We need the beam that carries a robot column under a slotted bench top. Two work side by side, 210 mm apart, with the column midway between them; make 200 a year.

Datum: mid-length, and the underside of the bench planks, on which the beam's top lies. The ends butt against two frame rails 1,020 mm apart. Through each rail comes one M8 screw, 20 mm below the datum, reaching 18 mm past the rail's face. A clamp plate there has 7.9 mm wide tabs, 15.5 to 18 mm either side of the screw, that enter the beam's end by 3 mm. A plank's underside slot runs along the beam's centre line and holds M6 nuts wherever you want them. An equipment plate hangs below from M5 slot nuts.

Pressing the tool down puts 390 N on one beam near its middle. It should give no more than 0.1 mm. Depth down to 150 mm is free. Dry indoor use.

Stiffness decides this beam. Even a solid 40 x 40 aluminium bar would sag 390 x 1,020³ / (48 x 70,000 x 213,000) = 0.6 mm. Depth counts cubed, so I take stock 40 x 120 profile in 6063-T6. With its hollow section at roughly 2.4 million mm⁴ it gives about 0.05 mm.

It is sawn to 1,020 mm. The top core is tapped M8, 24 mm deep, at both ends for the rail screws, and the profile's side slots receive the clamp plates' tabs. The same slots underneath take the nuts for the equipment plate.

Four M6 screws hold the plank, at 120 and 450 mm either side of the middle. A screw through the full 120 mm would be long and springy. Instead, an 11 mm hole from below lets the 10 mm head pass up into the profile's upper chamber. There it bears 27.8 mm under the top, and only a 6.6 mm hole goes on through to the plank.

The model, in CadQuery:

```python
"""Bearer. It runs along z from its end at z = 0, with y up. The origin is the middle of the top core, 20 below the brief's datum and 510 from mid-length."""

import cadquery as cq

BAR, BAR_CORE, BAR_TAP = 40, 6.8, 24  # width of beam and frame rails and pitch of the beam's cores, core hole, depth of the M8 end threads
BAR_SLOT = (8.2, 4.5, 20, 8.3, 12.2, 12.2)  # slot 8: mouth, lip, cavity, upright depth, floor, depth
FRAME_W = 1100
CROSS_L = FRAME_W - 2 * BAR
BEARER_H = 120
BEARER_WAY = 11
NEAR_BOLT_X, CROSS_BOLT_X = 120, 450  # plank screws beside the column and near the ends
CLEAR = {2.5: 2.9, 3: 3.4, 4: 4.5, 5: 5.5, 6: 6.6, 8: 9}


def t_slot(mouth, lip, cavity, upright, floor, depth):
    """Outline of a T-slot in a face that lies along y and looks along +x."""
    half = [(1, mouth / 2), (-lip, mouth / 2), (-lip, cavity / 2), (-upright, cavity / 2), (-depth, floor / 2)]
    return half + [(x, -y) for x, y in half[::-1]]


PLANK_BOLTS_X = [i * x for x in (NEAR_BOLT_X, CROSS_BOLT_X) for i in (-1, 1)]


def bearer_section():
    """40 x 120 profile, from the middle of its top core"""
    cores, low = [(0, -k * BAR) for k in range(BEARER_H // BAR)], BAR / 2 - BEARER_H
    middle = low + BEARER_H / 2
    chamber = [(6.1, 12.2), (10, 8.2), (17.5, 8.2), (17.5, -8.2), (10, -8.2), (6.1, -12.2)]
    chamber = [(-x, y) for x, y in chamber] + chamber[::-1]
    slot = t_slot(*BAR_SLOT)
    corners = [(i * 15, middle + j * (BEARER_H - 10) / 2) for i in (-1, 1) for j in (-1, 1)]
    sides = [(i * BAR / 2, y, 90 - 90 * i) for _, y in cores for i in (-1, 1)]
    slots = [
        cq.Location((x, y, 0), (0, 0, 1), angle)
        for x, y, angle in [(0, BAR / 2, 90), (0, low, -90), *sides]
    ]
    return (
        cq.Sketch()
        .push([(0, middle)])
        .rect(BAR, BEARER_H)
        .reset()
        .vertices()
        .fillet(2)
        .reset()
        .push(corners)
        .rect(6.4, 6.4, mode="s")
        .reset()
        .push([(0, middle - BAR / 2), (0, middle + BAR / 2)])
        .polygon(chamber + chamber[:1], mode="s")
        .reset()
        .push(slots)
        .polygon(slot + slot[:1], mode="s")
        .reset()
        .push(cores)
        .circle(BAR_CORE / 2, mode="s")
        .reset()
    )


def make_bearer():
    bar = cq.Workplane("XY").placeSketch(bearer_section()).extrude(CROSS_L)
    for z in (0, CROSS_L - BAR_TAP):
        bar = bar.cut(cq.Workplane("XY", origin=(0, 0, z)).circle(8 / 2).extrude(BAR_TAP))

    places = [(0, x) for x in PLANK_BOLTS_X]
    screws = (
        cq.Workplane("XZ", origin=(0, BAR / 2, CROSS_L / 2))
        .pushPoints(places)
        .circle(CLEAR[6] / 2)
        .extrude(BAR)
    )
    ways = (
        cq.Workplane("XZ", origin=(0, -BAR / 2, CROSS_L / 2))
        .pushPoints(places)
        .circle(BEARER_WAY / 2)
        .extrude(BEARER_H - BAR)
    )
    return bar.cut(screws).cut(ways)


result = make_bearer()
```
